A router's gantry pulls the moving end of a cable chain along beside the bed. Take the guide rail's centre height and the outer face of the gantry's steel side plate, 21 mm thick, as datums. The plate is free for fixing between 45 and 90 mm below the rail. The chain's end rests on a level face 205 mm below the rail, with its middle 181 mm out; it is held by three M5 screws 96 apart, across the bed, in a clamp 204 long. A connector box passes 277 mm below the rail. The chain hangs with about 150 N, and tugs with 300 N along the bed when the drives brake at full force, and harder if the gantry runs into its buffers. Forty are needed a year.

The chain sits lower and further out than the plate, so an L does it: a leg down from the plate and a shelf outward. One strip of S235, 60 wide and 8 thick, laser-cut and bent once, avoids a weld at the corner.

The section through the two fixing holes is the weakest, with 46.8 mm of width left. The hanging chain bends it with 150 x 181 = 27 N m, which is 54 MPa. Full braking adds twist, and together they come to about 120 MPa, against a yield of 235. A run into the buffers is to be tested.

Two 6.6 holes for M6 stand 36 apart, 68 below the rail, within the free strip of plate. The shelf has three M5 threads and ends 12 mm past the last one. Its underside lies 213 below the rail, so the connector box passes freely.

CAD program (OpenSCAD, mm):

```openscad
// Tow arm of the cable chain beside the bed.
//
// Y is up, from the rail's centre height, and Z outward, from the side plate's outer face.
// X runs along the bed from the gantry's middle; the arm's middle is at 325.

$fn = 96;
eps = 0.1;

CLEAR_6 = 6.6;
BLOCK_H = 45;
X_RAIL_Z = 620;
X_SEAT_T = 23;
BED_W = 1800;
UPRIGHT_Y = BED_W / 2 + X_SEAT_T + BLOCK_H;
BLOCK_PLATE_T = 21;
SOLE_V = -45;
TROUGH_T = 3;
CHAIN_RISE = 252;
X_TROUGH_Y = 1170;
X_TROUGH_Z = 160;
CLAMP_X = [-96, 0, 96];
X_TOW_T = 8;
X_TOW_V = X_TROUGH_Z + TROUGH_T + CHAIN_RISE - X_RAIL_Z;
X_TOW_SCREWS = [[307, -68], [343, -68]];
X_TOW_W = 60;

X_TOW_U = (X_TOW_SCREWS[0][0] + X_TOW_SCREWS[1][0]) / 2;
X_TOW_REACH = X_TROUGH_Y - UPRIGHT_Y - BLOCK_PLATE_T;

function bend_radius(t) = t < 3 ? t : 1.5 * t;

function arc(centre, r, from, to, steps = 24) =
    [for (i = [0:steps])
        let (a = from + (to - from) * i / steps)
        centre + r * [cos(a), sin(a)]];

// Section of the bent sheet: Y across, Z up.
module section() {
    t = X_TOW_T;
    r = bend_radius(t);
    top = SOLE_V - 11;
    end = X_TOW_REACH + 108;
    centre = [X_TOW_V + r, t + r];

    polygon(concat(
        [[top, 0]],
        arc(centre, r + t, 270, 180),
        [[X_TOW_V - t, end], [X_TOW_V, end]],
        arc(centre, r, 180, 270),
        [[top, t]]
    ));
}

difference() {
    translate([X_TOW_U - X_TOW_W / 2, 0, 0])
        rotate([90, 0, 90])
            linear_extrude(X_TOW_W)
                section();

    for (p = X_TOW_SCREWS)
        translate([p[0], p[1], -eps])
            cylinder(d = CLEAR_6, h = X_TOW_T + 2 * eps);

    // M5
    for (w = CLAMP_X)
        translate([X_TOW_U, X_TOW_V + eps, X_TOW_REACH + w])
            rotate([90, 0, 0])
                cylinder(d = 5, h = X_TOW_T + 2 * eps);
}
```
